For the crawler's folding lifting bail, please design the left leg. Datum: the pivot's axis on the crawler's middle plane; x aft, y outward to the left, z up.

At the foot a pin carries a flanged bush, 23 mm outside and 11.5 long with a 1.5 mm flange inboard. The foot has the space from y 302 to 312.5. A fixed ledge at z −30 reaches from x −79 to 143, open for 34 mm either side of the pivot. Upright, the leg must stop against it; folded 90° aft, it must lie on it.

At the top, the lifting eye is a plate 12 mm thick on the middle plane, 68 wide in x, from z 449 up, and its opening starts at z 540. A cross brace, 8 mm thick at x 0, joins both legs from z 192 to 246. Eye and brace are of titanium grade 2. All are welded.

The leg's share of the lift is 4.2 kN, straight up. Sea water. Five a year.

The leg is a flat strip that changes planes twice, so it is cut by laser from 10 mm titanium grade 2 and bent warm. That material needs no coating and welds to the eye.

From the foot the strip rises upright for 62 mm, leans in at 37°, and turns upright again at z 455 to end 60 mm higher on the eye's plate, short of its opening. Past the bend, 50 mm of it lie flat on the plate.

The lower bend works hardest. Taking the part above as a plain truss, the inward pull is 4.2 × tan 37° = 3.2 kN, which over 62 mm makes 196 N m. On a section 60 wide and 10 thick that is 196 MPa, 203 with the direct pull, of a yield of 275.

The foot's lower edge is 30 mm below the pivot. Forward it runs out to a square toe at x −73, which meets the ledge and stops the leg upright. Aft it is rounded to 30 mm about the pivot, so the leg swings down until its rear edge lies on the ledge.

The model, in CadQuery:

```python
"""Left bail leg, as seen from the left: x aft, y up, z outward.

The origin is on the pivot's axis at the foot's inner face, which is y 302 in the brief.
"""

from math import radians, tan
import cadquery as cq

LEG_W, LEG_T, LEG_Y, LEG_BEND_R, LEG_SLOPE, KNEE, TOE, LAP = 60, 10, 302, 20, 37, 62, -73, 60
EYE_T = 12
NECK = KNEE + (LEG_Y - EYE_T / 2) / tan(radians(LEG_SLOPE))
BAIL_BUSH = (20, 23, 11.5, 30, 1.5)


def outline(corners):
    """A flat sketch through corners (x, y) or (x, y, radius)."""
    sketch = cq.Sketch().polygon([c[:2] for c in [*corners, corners[0]]])
    for x, y, radius in (c for c in corners if len(c) > 2):
        sketch = sketch.reset().vertices(cq.selectors.NearestToPointSelector((x, y, 0))).fillet(radius)
    return sketch.reset()


FOOT_OUTLINE = [(LEG_W / 2, -LEG_W / 2, LEG_W / 2), (TOE, -LEG_W / 2, 3), (TOE, -18, 6), (-LEG_W / 2, KNEE - 14, 10)]

miter, rise = LEG_T * tan(radians(LEG_SLOPE / 2)), EYE_T / 2 - LEG_Y
side = outline([(-LEG_W, 0), (KNEE, 0, LEG_BEND_R), (NECK, rise, LEG_BEND_R + LEG_T), (NECK + LAP, rise), (NECK + LAP, rise + LEG_T),
                (NECK + miter, rise + LEG_T, LEG_BEND_R), (KNEE + miter, LEG_T, LEG_BEND_R + LEG_T), (-LEG_W, LEG_T)])
front = outline([*FOOT_OUTLINE, (-LEG_W / 2, NECK + LAP + 1), (LEG_W / 2, NECK + LAP + 1)])

leg = (
    cq.Workplane("YZ")
    .placeSketch(side)
    .extrude(-TOE + 1, both=True)
    .intersect(cq.Workplane("XY").placeSketch(front).extrude(LEG_Y, both=True))
    .cut(cq.Workplane("XY").circle(BAIL_BUSH[1] / 2).extrude(LEG_T))
)

result = leg
```
